A long, thin pushrod under a model helicopter's tail boom works the tail rotor's pitch. It buckles unless something steadies it at two places.

- Boom: 22 mm thin-walled tube, not to be drilled. Its axis is the datum.
- At each place the rod wears a smooth nylon sleeve, 5 mm across and 36 mm long, centred 24 mm below the datum in mid-position.
- The rod moves ±7 mm lengthwise.
- As it moves, the sleeve drops by up to 1.4 mm and shifts up to 0.4 mm sideways at the front place. At the rear place it drops 0.6 mm and shifts 0.9 mm.
- It must never jam. A little play is allowed.
- The same part should serve both places and be movable along the boom.
- 600 a year, used outdoors.

The sleeve wanders, so a close-fitting eye would bind. I make the eye 7.2 mm across, with 1.1 mm of room all round, and set it 24.7 mm below the boom's axis, half the front drop lower than the rod. The sleeve then strays at most about 0.9 mm from the eye's middle at either place, so one part serves both.

A saddle of 11 mm radius sits against the boom. Two narrow tunnels cross the neck between saddle and eye. A cable tie goes through each and round the boom, which needs no hole and lets the guide be moved.

The body is 10.4 mm wide and 7 mm thick, with 1.6 mm of wall round the eye.

Printing in PA12 powder forms saddle, eye and tunnels in one step. At 600 a year it avoids a mould, and the nylon is tough. Nylon on nylon is a poor sliding pair, and a printed eye is rough, but the rod presses on it only lightly, so it will do here.

The model, in build123d:

```python
"""Rod guide. Its origin lies on the boom's axis. The eye leaves room for the sleeve to drop and shift sideways as the rod moves."""

from build123d import *

SIDES = (-1, 1)  # the two ways along the boom, which is z
boom_z = 154
boom_d = 22
pushrod_z = 130
rod_guide_t = 7
tie_w = 1.8
tie_x = 1.7
tie_drop = 14.5
rod_guide_half = 5.2

eye = pushrod_z - boom_z - 0.7
with BuildPart() as part:
    with BuildSketch():
        SlotCenterPoint((0, eye / 2), (0, eye), 2 * rod_guide_half)
        Circle(boom_d / 2, mode=Mode.SUBTRACT)
        with Locations((0, eye)):
            Circle(3.6, mode=Mode.SUBTRACT)
    extrude(amount=rod_guide_t / 2, both=True)
    with Locations(*[(0, -tie_drop - 0.65, side * tie_x) for side in SIDES]):
        Box(3 * rod_guide_half, 1.3, tie_w + 0.2, mode=Mode.SUBTRACT)

result = part.part
```
